Design the lower frame plate of a quadcopter, inside its hull; 1,000 a year, and light. Datum: centre of the underside, nose to −y, sizes in mm.

- Four arm brackets stand on top, 43.5° either side of the x axis. Each has four M4 bolts, 106 and 134 from the centre and 15.5 either side of the arm's line. They are driven from above, with no spanner below. Each arm pulls outward with 1.2 kN. A step in the bracket starts at 142.
- Leg sockets: M4 at (±89.7, ±29) and (±110.3, ±29).
- Battery connector below: M3 at (±22, −127) and (±12, −137); 6 mm leads in grommets at (±8, −118). The screws at (±12, −137) also hold a sensor's bracket on top, 36 wide, from y = −147 to −132.5.
- Cable grommets: (−66, 26), (66, −26), for 9 mm holes, as for the leads.
- Circuit board 8 above: M3 at (±45, ±16).
- Two foam strips below, 14 wide, at x = ±37, y ±55, push up with 120 N together.
- Hull walls: x = ±120.8 at the waist, y = ±158.

The arms' pull lies in the plate's plane, so a flat sheet does the work: 6061-T6, 2 mm thick, laser-cut and anodised.

Three openings save mass along the middle, 56 mm wide and 56, 104 and 40 mm long. Their edges at x = ±28 keep clear of the foam strips, which start at ±30. The weakest line runs through a lead hole at x = 8, where 87 mm of width remains. Two arms pull across it with 2 × 1.2 kN × cos 43.5° = 1.74 kN, an average of 10 MPa.

The arm bolts get 5.4 mm holes for press-in M4 nuts, so nobody has to reach under the plate. The board's four holes are 4.2 mm, for pressed standoffs. Leg and connector screws pass through 4.5 and 3.4 mm holes.

The outline stops 0.5 mm short of the brackets' steps and 2.8 mm short of the hull at the waist. Its sharper corners are rounded.

The model, in FreeCAD:

```python
"""Lower plate."""

import math
import FreeCAD as App
import Part
from FreeCAD import Vector

ARM_ANGLE = 43.5
ROOT_R = 173
ARM_AZIMUTHS = (ARM_ANGLE, 180 - ARM_ANGLE, 180 + ARM_ANGLE, -ARM_ANGLE)
M3_CLEAR = 3.4
M4_CLEAR = 4.5
CLINCH_NUTS = {3: (4.2, 6.3, 1.5), 4: (5.4, 7.9, 2)}  # hole in the sheet, body, its height
CLINCH_HOLE = CLINCH_NUTS[3][0]
WAIST_Y = 45
QUARTERS = [(1, 1), (-1, 1), (-1, -1), (1, -1)]
PLATE_T = 2
FRAME_BOLTS = [(r - ROOT_R, t) for r in (106, 134) for t in (-15.5, 15.5)]
SOCKET_SCREWS, BRACKET_SCREWS = [(x, -127) for x in (-22, 22)], [(x, -137) for x in (-12, 12)]  # the battery connector's own, and those that also hold the sensor's bracket
LEAD_X, LEAD_Y, LEAD_HOLE = 8, -118, 9
BAY_WAYS = [(-66, 26), (66, -26)]  # where the leads of aerials and payload pass the lower plate
PDB_SCREWS = [(sx * 45, sy * 16) for sx, sy in QUARTERS]
BRACKET_FOOT = -31
HEAD_CELLS = (89.7, 100, 110.3)
LEG_SCREWS = [(x, y) for x in HEAD_CELLS[::2] for y in (-29, 29)]


def upright_edges(shape):
    """The edges that run through the plate's thickness."""
    return [e for e in shape.Edges if abs(e.CenterOfMass.z - PLATE_T / 2) < 1e-6]


def plan(nose, face, side, waist, radius, corner):
    """The blank plate, whose outline follows the hull's."""
    c, s = math.cos(math.radians(ARM_ANGLE)), math.sin(math.radians(ARM_ANGLE))
    quarter = [(waist, WAIST_Y), (side, (face - side * c) / s), ((face - nose * s) / c, nose)]
    half = quarter + [(-x, y) for x, y in reversed(quarter)]
    points = [Vector(x, y, 0) for x, y in half + [(-x, -y) for x, y in half]]
    blank = Part.Face(Part.makePolygon(points + points[:1])).extrude(Vector(0, 0, PLATE_T))
    blank = blank.makeFillet(radius, [e for e in upright_edges(blank) if abs(abs(e.CenterOfMass.y) - nose) < 1e-6])
    return blank.makeFillet(corner, [e for e in upright_edges(blank) if abs(abs(e.CenterOfMass.x) - side) < 1e-6])


def window(y, width, height, radius):
    """A cutter with rounded corners, centred on (0, y)."""
    box = Part.makeBox(width, height, PLATE_T, Vector(-width / 2, y - height / 2, 0))
    return box.makeFillet(radius, upright_edges(box))


def at_arms(points):
    """Points given from an arm's root, at all four arms."""
    placed = [App.Rotation(Vector(0, 0, 1), a).multVec(Vector(ROOT_R + x, y, 0)) for a in ARM_AZIMUTHS for x, y in points]
    return [(p.x, p.y) for p in placed]


def both_sides(points):
    return [(s * x, y) for s in (1, -1) for x, y in points]


plate = plan(148, ROOT_R + BRACKET_FOOT - 0.5, 122, 118, 10, 6)
cutters = [window(105, 56, 56, 10), window(-88, 56, 40, 10), window(0, 56, 104, 10)]
for d, points in ((CLINCH_NUTS[4][0], at_arms(FRAME_BOLTS)), (M4_CLEAR, both_sides(LEG_SCREWS)), (M3_CLEAR, SOCKET_SCREWS + BRACKET_SCREWS), (CLINCH_HOLE, PDB_SCREWS),
                  (LEAD_HOLE, both_sides([(LEAD_X, LEAD_Y)]) + BAY_WAYS)):
    for x, y in points:
        cutters.append(Part.makeCylinder(d / 2, PLATE_T, Vector(x, y, 0)))

result = plate.cut(cutters)
Part.show(result)
```
